Upper body half of a toy quadcopter; it carries the arms, circuit board, camera and battery pack. Datum: middle of the four rotors, on the seam. Nose -y, ground +z, mm.

- Belly shell: seam outline from y -69.8 to 48, 43.6 wide; screws at (±14.8, 2), joint z 3.5, and (±14, -56.7), joint z 0.8.
- Arms: rotor axes (±60, ±61), arms at 41.5° to x in front, 37.5° behind. They enter 35 from the axis, 13.4 wide, and are clamped at z 0, 42.5 from the axis, ±4.6 across. Each stub is marked for its propeller, as seen from above: one pip for clockwise (front left, rear right), two for anticlockwise.
- Circuit board: upper face z 2.7, screws (±14.8, -11.6) and (0, -31.5). Its battery plug pushes and pulls 15 N along y.
- Camera: upper face z -7, screws (±7.8, -53), lens z -4.2.
- Battery pack: 25.2 wide, upper face z -12.1, slides in at y 48; barbs catch at y 39. It needs air.
- Blades pass at z -23.

Landing: 5 N per arm. 100,000 a year.

The shell has to locate five neighbours, so I put all the posts, ribs and guides into one ABS injection moulding. Everything inside draws straight out toward the seam. Only the lens hole in the nose needs a side core.

The wall is 0.9 mm, and 1 mm in the arm stubs. The board and camera sit on 3 mm posts with cored pilot holes. The 15 N from the battery plug would bend the board's two side posts, so a 1 mm web ties each one to the shell screw's post 13.6 mm behind it.

The pack slides on two ribs that stand 0.1 mm clear of its upper face. Toward the tail they fall away by about 2.3 mm, until they run out in the roof near y 45, as a lead-in. Three cross ribs guide its sides, and their horns carry the board. Short ribs at y 39 take the pack's barbs. Four louvres over the pack let its heat out. The arm stubs are part of the shell, with two 3.8 mm posts in each to clamp the arm.

The part in CadQuery (millimetres):

```python
"""Canopy shell."""

import math
import cadquery as cq

ROTOR_X, ROTOR_Y = 60, 61
FRONT_SWEEP, REAR_SWEEP = 41.5, 37.5
CORNERS = {"front left": (-1, -1, FRONT_SWEEP, 1), "front right": (1, -1, FRONT_SWEEP, -1),
           "rear right": (1, 1, REAR_SWEEP, 1), "rear left": (-1, 1, REAR_SWEEP, -1)}
DRAFT, PIN_DRAFT = 1.0, 0.6
SHELL, CANOPY_WALL, WALL, RIB = 1.0, 0.9, 1.0, 0.9
PLAY = 0.1
PILOT_D = 1.1
PILOT_DEPTH = 5.7
CANOPY_POST_D = 3.0
REGISTER = 0.8
PLAN = [(0, 64), (6, 63.7), (10.6, 62.8), (13.4, 59.8), (14.8, 55.5), (16.2, 48), (17.3, 40), (18.4, 28), (19.6, 14), (20.7, 0), (21.5, -13),
        (21.8, -27), (21.1, -41), (18.9, -53), (16.4, -61), (12.6, -66.3), (7, -69.1), (0, -69.8)]
TAIL_Y, NOSE_Y, HALF_WIDTH = PLAN[0][1], PLAN[-1][1], max(x for x, _ in PLAN)
CANOPY_Z = -17
CANOPY = ((0, 0, 0, 0), (-7, 0.28, 0.4, 0.3), (-14, 1, 4, 2), (-16.6, 6, 22, 15), (CANOPY_Z, 14, 42, 35))
SHELL_SCREWS = [(s * x, y, z) for x, y, z in ((14.8, 2, 3.5), (14, -56.7, REGISTER)) for s in (-1, 1)]  # z: where the bosses meet
LAMP_Y = -65
LENS_Z, LENS_HOLE = -4.2, 5
LOUVRE_YS, LOUVRE = (-10, -6, -2, 2), (9, 1.4)
HATCH_Y = 48
PACK_HALF = 12.6
PACK_NOSE = -27.6
PACK_Z = -12.1
PACK_PLAY = 0.2
RUNNER_X, RAMP_Y, RAMP_RISE, CRADLES = 8.8, 42, 3.2, ((-17, 43), (8, 40), (33, 35))  # cradles: y, width
FINGER_X = 14.8
FINGER_H = 5
CATCH_Y = 39
SEAM, ARM_HALF, ARM_TAPER, ARM_R = 35, 6.7, 0.075, 1.8
ARM_UP = -5
STUB_ROOT = 64
STUB_SCREWS = [(-42.5, s * 4.6) for s in (-1, 1)]
STUB_PILOT = 4.4
STUB_POST_D = 3.8
PIP_D = 1.2
PIP_PITCH = 2.6
STUB_PIP_X = -38.5


def polar(r, degrees):
    return r * math.cos(math.radians(degrees)), r * math.sin(math.radians(degrees))


BOARD_Z = 2.7
BOARD_SCREWS = [(-14.8, -11.6), (14.8, -11.6), (0, -31.5)]
POST_WEB_Z = -0.3
CAMERA_Z = -7
CAMERA_SCREWS = [(s * 7.8, -53) for s in (-1, 1)]
HEADINGS = [math.degrees(math.atan2(sy * polar(1, a)[1], sx * polar(1, a)[0])) for sx, sy, a, _ in CORNERS.values()]
ARMS = [cq.Location(cq.Vector(sx * ROTOR_X, sy * ROTOR_Y, 0), cq.Vector(0, 0, 1), turn)
        for (sx, sy, *_), turn in zip(CORNERS.values(), HEADINGS)]


def tan(degrees):
    return math.tan(math.radians(degrees))


def copies(body, places):
    """The body at each of these points or locations."""
    return cq.Workplane("XY").pushPoints(places).eachpoint(lambda place: body.val().moved(place))


def on_arm(arm, x, y):
    return arm * cq.Location(cq.Vector(x, y, 0))


def peg(d, root, tip, draft=PIN_DRAFT):
    """A drafted boss or core pin, d across at its tip."""
    height = abs(tip - root)
    return cq.Workplane(obj=cq.Solid.makeCone(d / 2 + height * tan(draft), d / 2, height, cq.Vector(0, 0, root), cq.Vector(0, 0, tip - root)))


def slab(x, y, root, tip, draft=PIN_DRAFT):
    """A drafted rib or blade, x by y at its tip."""
    height = abs(tip - root)
    more = height * tan(draft)
    way = cq.Plane(origin=(0, 0, root), xDir=(1, 0, 0), normal=(0, 0, tip - root))
    return cq.Workplane(way).rect(x + 2 * more, y + 2 * more).extrude(height, taper=draft)


def runner(x, root, edge, thick=RIB):
    """A lengthwise rib at x, whose edge follows the (y, z) corners."""
    (y0, z0), (y1, z1), tip = edge[0], edge[-1], max(z for _, z in edge)
    corners = [(y0 - 1, 2 * root - tip), (y0 - 1, z0), *edge, (y1 + 1, z1), (y1 + 1, 2 * root - tip)]
    side = cq.Workplane("YZ", origin=(x - 2, 0, 0)).polyline(corners).close().extrude(4)
    return slab(thick, y1 - y0, root, tip + 0.1).translate((x, (y0 + y1) / 2, 0)).intersect(side)


def pip_places(spin):
    return (0,) if spin > 0 else (-PIP_PITCH / 2, PIP_PITCH / 2)


def both_sides(half):
    return [*half, *((-x, y) for x, y in half[-2:0:-1])]


def mix(a, b, share):
    return tuple(p + (q - p) * share for p, q in zip(a, b))


def eased(rows, count=13):
    """Waterlines along the Bezier curve that has these rows as its corners: it never overshoots them."""
    def at(corners, t):
        return corners[0] if len(corners) == 1 else at([mix(a, b, t) for a, b in zip(corners, corners[1:])], t)
    return [at(rows, k / (count - 1)) for k in range(count)]


def waterline(points, spacing):
    steps = [0.0]
    for a, b in zip(spacing, spacing[1:] + spacing[:1]):
        steps.append(steps[-1] + math.dist(a, b))
    way = (points[1] - points[-1]).normalized() * ((points[1] - points[0]).Length / steps[1])
    return cq.Wire.assembleEdges([cq.Edge.makeSpline([*points, points[0]], tangents=[way, way], parameters=steps, scale=False)])


def skin(rings, inset, spacing):
    """A smooth solid through rings of points, from its open rim to its flat top; with an inset, the room in it."""
    sense = math.copysign(1, sum(a.cross(b).z for a, b in zip(rings[0], rings[0][1:])))
    up, wires = math.copysign(1, rings[-1][0].z - rings[0][0].z), []
    for k, ring in enumerate(rings):
        t, points = k / (len(rings) - 1), []
        for a, b, c, below, above in zip(ring[-1:] + ring, ring, ring[1:] + ring[:1], rings[max(k - 1, 0)], rings[min(k + 1, len(rings) - 1)]):
            rise = above - below if k else cq.Vector(0, 0, up)
            out = ((c - b).normalized() + (b - a).normalized()).cross(rise).normalized() * (sense * up)
            points.append(b - cq.Vector(out.x, out.y, out.z * (1 - (1 - t) ** 8 - t ** 8) + up * t ** 8) * inset)
        wires.append(waterline(points, spacing))
    return cq.Workplane(obj=cq.Solid.makeLoft(wires))


def hull(levels, inset=0.0):
    """Belly or canopy."""
    rings = [[cq.Vector(x * (1 - side / HALF_WIDTH), NOSE_Y + nose + (y - NOSE_Y) * (1 - (nose + tail) / (TAIL_Y - NOSE_Y)), z) for x, y in both_sides(PLAN)]
             for z, side, nose, tail in eased(levels)]
    return skin(rings, inset, both_sides(PLAN))


def arm_half(reach):
    return ARM_HALF + ARM_TAPER * (reach - SEAM)


def beam(near, far, high, inset=0.0):
    """One half of the tapering arm, between two distances from the rotor axis."""
    corners = [(-r, s * (arm_half(r) - inset)) for r, s in ((near, -1), (near, 1), (far, 1), (far, -1))]
    return (
        cq.Workplane("XY")
        .polyline(corners)
        .close()
        .extrude(abs(high) - inset, taper=DRAFT)
        .faces(">Z")
        .edges()
        .filter(lambda e: abs(e.Center().y) > 1)
        .fillet(max(ARM_R - inset, 0.4))
        .mirror("XY")
    )


def tail_end(y, lean=PIN_DRAFT):
    """All that lies behind the shell's rear edge, which leans from the seam for draft."""
    corners = [(y, 0), (y + 30 * tan(lean), 30), (90, 30), (90, -30), (y + 30 * tan(lean), -30)]
    return cq.Workplane("YZ").polyline(corners).close().extrude(30, both=True)


def nose_bore(d, z):
    """A hole through the nose, formed by a side core."""
    return cq.Workplane(obj=cq.Solid.makeCone(d / 2, d / 2 + 30 * tan(PIN_DRAFT), 30, cq.Vector(0, LAMP_Y - 0.5, z), cq.Vector(0, -1, 0)))


def pilot(top, depth=PILOT_DEPTH):
    return peg(PILOT_D - 0.08, top, top - depth, 0.5)


stub_screws = [on_arm(arm, x, y) for arm in ARMS for x, y in STUB_SCREWS]

fittings = cq.Workplane("XY")
for x, y, z in SHELL_SCREWS:
    fittings = fittings.union(peg(CANOPY_POST_D, CANOPY_Z, z).translate((x, y, 0)))
    if y < 0:
        fittings = fittings.union(slab(5, 2.2, CANOPY_Z, -0.3).translate((x + math.copysign(3, x), y, 0)))
fittings = fittings.union(copies(peg(CANOPY_POST_D, CANOPY_Z, BOARD_Z), BOARD_SCREWS))
for (x, front), (_, back, _) in zip(BOARD_SCREWS[:2], SHELL_SCREWS):  # webs tie the board's side posts to the shell's, against the battery plug's push and pull
    fittings = fittings.union(slab(WALL, back - front, CANOPY_Z, POST_WEB_Z, 0.5).translate((x, (front + back) / 2, 0)))
fittings = fittings.union(copies(peg(CANOPY_POST_D, CANOPY_Z, CAMERA_Z), CAMERA_SCREWS))
fittings = fittings.union(copies(peg(STUB_POST_D, ARM_UP, 0), stub_screws))
for y, width in CRADLES:  # they guide the pack's sides; their horns carry the board, and the wires pass outside them
    fittings = (
        fittings
        .union(slab(width, WALL, CANOPY_Z, -2.5, 0.5).translate((0, y, 0)))
        .union(slab(2 * PACK_HALF + 4, WALL - 0.06, -2.5, BOARD_Z, 0.5).translate((0, y, 0)))
        .cut(slab(2 * PACK_HALF + PACK_PLAY, 2, BOARD_Z + 1, PACK_Z - 0.4, 0.5).translate((0, y, 0)))
    )
for s in (-1, 1):
    floor = PACK_Z - PLAY  # the pack slides on two runners that rise from the mouth
    fittings = (
        fittings
        .union(runner(s * RUNNER_X, CANOPY_Z, ((PACK_NOSE + 4, floor), (RAMP_Y - 1, floor), (HATCH_Y - 0.8, floor - RAMP_RISE))))
        .union(slab(3, 1.2, CANOPY_Z, 0).translate((s * (FINGER_X + PLAY + 1.5), CATCH_Y + 0.6, 0)))  # its barbs hook behind these ribs
        .union(slab(3, RIB, CANOPY_Z, -FINGER_H - 0.5).translate((s * (PACK_HALF + PACK_PLAY + 1.5), CATCH_Y + 0.6, 0)))
    )

room = (
    hull(CANOPY, CANOPY_WALL)
    .union(copies(beam(SEAM - 1, STUB_ROOT + 1, ARM_UP, SHELL), ARMS))
    .cut(fittings)
)

shell = (
    hull(CANOPY)
    .union(copies(beam(SEAM, STUB_ROOT, ARM_UP), ARMS))
    .cut(room)
    .union(fittings.intersect(cq.Workplane("XY").box(60, 160, 10, centered=(True, True, False))))
    .cut(tail_end(HATCH_Y, -PIN_DRAFT))
)
for x, y, z in [*SHELL_SCREWS, *((x, y, BOARD_Z) for x, y in BOARD_SCREWS)]:
    shell = shell.cut(pilot(z).translate((x, y, 0)))
shell = shell.cut(copies(pilot(CAMERA_Z), CAMERA_SCREWS))
shell = shell.cut(copies(pilot(0, STUB_PILOT), stub_screws))
pips = [on_arm(arm, STUB_PIP_X, y) for arm, corner in zip(ARMS, CORNERS.values()) for y in pip_places(corner[3])]
shell = shell.union(copies(peg(PIP_D, ARM_UP + 0.1, ARM_UP - 0.3, 20), pips))
louvres = (  # cooling louvres
    cq.Workplane("XY", origin=(0, 0, CANOPY_Z - 1))
    .pushPoints([(0, y) for y in LOUVRE_YS])
    .slot2D(*LOUVRE)
    .extrude(3)
)
shell = shell.cut(louvres).cut(nose_bore(LENS_HOLE, LENS_Z))

result = shell
```
